- One of two supports for the pivot of a hand lever that locks a swivelling seat; one stands on each side of the lever.
- The lever is a 12 mm round bar. Its pivot pin is 5 mm thick and 24 mm long, tight in the lever.
- From the pivot's axis: an aluminium plate's top lies 38 mm below, a cushion 20 mm above, and a crossbar 35 mm ahead.
- A hand may pull the lever forward with 100 N, 232 mm below the pivot. The lever then stops against the plate, 50 mm below the pivot.
- The seat's swivel load is meant for guides under the plate.
- 600 a year, indoors.

The pull levers the bar about its stop: 100 x (232 − 50) / 50 = 364 N at the pivot, so 182 N for each lug. At the foot that gives 182 x 38 / 1,600 = 4 MPa. Strength is no issue; a foot that welds well and keeps the pivot in line matters more.

I cut the lug by laser from 6 mm 6061-T6, the same family as the plate. With 0.2 mm of play beside the bar, two lugs span 24.4 mm, so the pin ends just inside their outer faces.

The foot is 40 mm long, which leaves 15 mm to the crossbar for the torch. The sides taper to a rounded top 11 mm above the pivot, clear of the cushion. The hole is 5.1 mm, since the pin turns in it, and the pair is drilled in line after welding. Whether a tilted lever passes swivel load up to the lugs is to be tested.

The model, in CadQuery:

```python
"""Detent lug. Its origin is on the pivot's axis; x points ahead, y up on the seat, and z along the pivot."""

import cadquery as cq

SEAT_Z = 572
SEAT_PLATE_T = 12
DETENT_Z = 622

high = DETENT_Z - SEAT_Z - SEAT_PLATE_T

result = (
    cq.Workplane("XY")
    .polyline([(-20, -high), (20, -high), (11, 11), (-11, 11)])
    .close()
    .extrude(6)
    .edges("|Z")
    .edges(">Y")
    .fillet(8)
    .faces(">Z")
    .workplane(origin=(0, 0, 0))
    .hole(5.1)
)
```
